This beam joins the two swivelling bogies of an overhead wafer-pod vehicle and carries its 70 kg hoist body. Datum is the middle of the body's flat top; x runs along the rail, heights go up toward it.

- Body: M8 threads at (56, ±46.5) and (109, 0); M8 clearance holes at (-56, ±46.5), (±149, ±46.5) and (-109, 0).
- Posts at x ±150, each with two 6004 bearings (42 outside, 12 wide) at heights 8 to 20 and 27.5 to 39.5, and a loose sleeve between them. The post's end reaches 6.5 below the datum and its lock nut, 32 across, 3.5 below, so the body needs an opening there, 40 wide and 8 deep.
- Stop pins, 6 thick and 44.5 up, point from each post toward the middle and reach 24 from its axis. Swivel must end at ±15°.
- An encoder cable passes through the middle and is tied on the rail side at x -90.

Thrust, magnets and gap rollers bend each post with 47 N·m. The whole unit may weigh 30 kg. Clean room, wiped with alcohol. 400 a year, without casting dies.

With no dies allowed, the beam is milled from one block of 6061-T6, which also keeps it light, and anodised.

Each bearing pair sits against an 8.5 mm shoulder on the rail side. The hung weight pulls this shoulder onto the upper bearing's outer ring, so no cap screw carries the body. The stop pin swings in a pocket in the same shoulder, whose flanks end the swivel at 15°.

The bosses stop 8 mm short of the body's plane, which leaves room for a bearing cap and its screw heads. Only raised pads touch the body. Seven of their holes are tapped M8, 16 deep; three go through, with sunk heads.

Strength leaves metal to spare. If all 687 N hung at mid-span, the moment would be 687 × 300 / 4 = 51.5 N·m. The two side rails there, each 12 × 37 mm, would see about 9 MPa. A post's 47 N·m, added in full, makes this 98.5 N·m and about 18 MPa, still far below the alloy's yield of some 276 MPa. Five windows therefore take out some 0.85 kg, and the middle one passes the cable.

The part in CadQuery (millimetres):

```python
"""Beam, drawn upside down. Origin in the middle of the underside, which is the rail side, 37 above the brief's datum.

z runs toward the vehicle body; names ending in _Z are counted from a plane at z = -203.5.
"""

import math
import cadquery as cq

PITCH = {2: 0.4, 3: 0.5, 4: 0.7, 5: 0.8, 6: 1, 8: 1.25}
CLEAR = {2: 2.2, 3: 3.4, 4: 4.5, 5: 5.5, 6: 6.6, 8: 9}
BEARINGS = {"685": (5, 11, 5), "686": (6, 13, 5), "608": (8, 22, 7), "6901": (12, 24, 6), "6004": (20, 42, 12)}
GRIP = 0.01  # the seats of outer rings are so much under size, M7
POST_X = 150
POST_D = 25
BEAM_Z, BEAM_T, PAD_H, BEAM_HALF_W, BEAM_BLEND = 203.5, 25, 37, 51, 6.5
PAD_Y, MID_PAD_X, END_PAD_X, CENTRE_PAD_X, CENTRE_PAD = (37, 56), 72, (137, 161), 109, 22
BODY_HOLE_X, BODY_HOLE_Y, BEAM_TIE_X = (56, 149), 46.5, -90
MID_WINDOW, SIDE_WINDOW = [(50, 29), (35, 44)], [(114, 15), (114, 43), (75, 43), (75, 25), (85, 15)]
BOSS_Z, BOSS_H, BOSS_FLATS, BOSS_BLEND, BOSS_BORE = 192.5, 40, 61, 4, 37
PIVOT_Z = (201, 220.5)  # the two 6004 bearings
CAP_SCREW_R = 26
SWIVEL = 15
STOP_PIN_D = 6
STOP_PIN_R = (-8, 24)


def pm(*values):
    """Each value with both signs."""
    return [sign * v for v in values for sign in (-1, 1)]


def grid(xs, ys):
    """All points with these coordinates; each is a number or a list."""
    xs, ys = (v if isinstance(v, (list, tuple)) else [v] for v in (xs, ys))
    return [(x, y) for x in xs for y in ys]


def mirrored(half):
    """The corners of one half, and back along the other side of the first axis."""
    return half + [(x, -y) for x, y in reversed(half) if y]


def holes(points, z, d, depth):
    """Cutters that start at height z; a negative depth goes down."""
    return cq.Workplane("XY", origin=(0, 0, z)).pushPoints(points).circle(d / 2).extrude(depth)


def tapped(points, z, d, depth):
    """Blind threads, drilled three pitches deeper."""
    drilled = depth + math.copysign(3 * PITCH[d], depth)
    return holes(points, z, d, depth).union(holes(points, z, d - PITCH[d], drilled))


def counterbored(points, z, d, depth, head_d, head_depth):
    return holes(points, z, CLEAR[d], depth).union(holes(points, z, head_d, head_depth))


CAP_HOLES = [(CAP_SCREW_R, 0), (0, CAP_SCREW_R), (-CAP_SCREW_R, 0), (0, -CAP_SCREW_R)]

boss, pad_w, pad_y = BOSS_Z - BEAM_Z, PAD_Y[1] - PAD_Y[0], sum(PAD_Y) / 2
seat_d, (mid_hole, end_hole) = BEARINGS["6004"][1], BODY_HOLE_X


def pads(height):
    """The pads that carry the vehicle body, from the underside."""
    outer = (
        cq.Workplane("XY")
        .pushPoints(grid(0, pm(pad_y)))
        .rect(2 * MID_PAD_X, pad_w)
        .pushPoints(grid(pm(sum(END_PAD_X) / 2), pm(pad_y)))
        .rect(END_PAD_X[1] - END_PAD_X[0], pad_w)
        .extrude(height)
        .edges("|Z")
        .fillet(4)
    )
    centre = (
        cq.Workplane("XY")
        .pushPoints(grid(pm(CENTRE_PAD_X), 0))
        .rect(CENTRE_PAD, CENTRE_PAD)
        .extrude(height)
        .edges("|Z")
        .fillet(3)
    )
    return outer.union(centre)


octagon = (
    cq.Workplane("XY")
    .polygon(8, BOSS_FLATS / math.cos(math.pi / 8))
    .extrude(boss)
    .rotate((0, 0, 0), (0, 0, 1), 22.5)
    .edges("|Z")
    .fillet(3)
)
bosses = octagon.translate((-POST_X, 0, 0)).union(octagon.translate((POST_X, 0, 0)))

# The outline of the beam, with its inner corners blended
body = (
    cq.Workplane("XY")
    .rect(2 * END_PAD_X[1], 2 * BEAM_HALF_W)
    .extrude(boss)
    .union(bosses)
    .union(pads(boss))
    .faces(">Z")
    .wires()
    .toPending()
    .offset2D(BEAM_BLEND)
    .offset2D(-BEAM_BLEND)
    .extrude(PAD_H, both=True, combine=False)
)

part = (
    cq.Workplane("XY")
    .box(2 * (POST_X + BOSS_FLATS), 2 * PAD_Y[1], BEAM_T, centered=(True, True, False))
    .union(bosses)
    .edges(cq.selectors.BoxSelector((-200, -50, -1), (200, 50, 1)))
    .fillet(BOSS_BLEND)
)

# The raised ends around the bosses
raised = (
    cq.Workplane("XY")
    .polyline(mirrored([
        (POST_X + BOSS_FLATS, pad_y), (END_PAD_X[0], pad_y), (END_PAD_X[0], BOSS_FLATS / 2),
        (CENTRE_PAD_X + 7, CENTRE_PAD / 2), (CENTRE_PAD_X, CENTRE_PAD / 2)]))
    .close()
    .extrude(boss + BOSS_H)
    .edges("|Z")
    .edges(cq.selectors.BoxSelector(
        (CENTRE_PAD_X + 1, -BOSS_FLATS / 2 - 1, 0), (END_PAD_X[0] + 1, BOSS_FLATS / 2 + 1, boss + BOSS_H)))
    .fillet(BEAM_BLEND)
    .mirror("YZ", union=True)
)
part = part.union(raised).intersect(body).union(pads(PAD_H))

mid_window = (
    cq.Workplane("XY")
    .polyline(mirrored([(s * x, y) for s in (1, -1) for x, y in MID_WINDOW[::s]]))
    .close()
    .extrude(PAD_H)
    .edges("|Z")
    .fillet(BEAM_BLEND)
)
side_windows = (
    cq.Workplane("XY")
    .polyline(SIDE_WINDOW)
    .close()
    .extrude(PAD_H)
    .edges("|Z")
    .fillet(BEAM_BLEND)
    .mirror("YZ", union=True)
    .mirror("XZ", union=True)
)
part = part.cut(mid_window).cut(side_windows)

# Three M8 screws pass through the pads into the vehicle body.
part = part.cut(counterbored(
    grid(mid_hole, pm(BODY_HOLE_Y)) + [(CENTRE_PAD_X, 0)], boss, 8, PAD_H - boss, 15, 10 - boss))
part = part.cut(tapped(
    grid([-mid_hole, *pm(end_hole)], pm(BODY_HOLE_Y)) + [(-CENTRE_PAD_X, 0)], PAD_H, 8, -16))  # for the body's screws
part = part.cut(holes(grid(pm(POST_X), 0), boss, BOSS_BORE, BOSS_H))
part = part.cut(holes(grid(pm(POST_X), 0), PIVOT_Z[0] - BEAM_Z, seat_d - GRIP, BOSS_H))
part = part.cut(tapped([(p + x, y) for p in pm(POST_X) for x, y in CAP_HOLES], boss + BOSS_H, 3, -8))
part = part.cut(tapped([(BEAM_TIE_X, 0)], 0, 3, 8))

# The flanks of these pockets stop the swivel
slope, flank = math.tan(math.radians(SWIVEL)), STOP_PIN_D / 2 / math.cos(math.radians(SWIVEL))
near, far = POST_D / 2, STOP_PIN_R[1] + 3.5
sectors = (
    cq.Workplane("XY", origin=(0, 0, boss))
    .polyline(mirrored([(POST_X - near, flank + near * slope), (POST_X - far, flank + far * slope)]))
    .close()
    .extrude(PIVOT_Z[0] - BOSS_Z)
    .edges("|Z")
    .edges("<X")
    .fillet(3.5)
    .mirror("YZ", union=True)
)
part = part.cut(sectors)

result = part
```
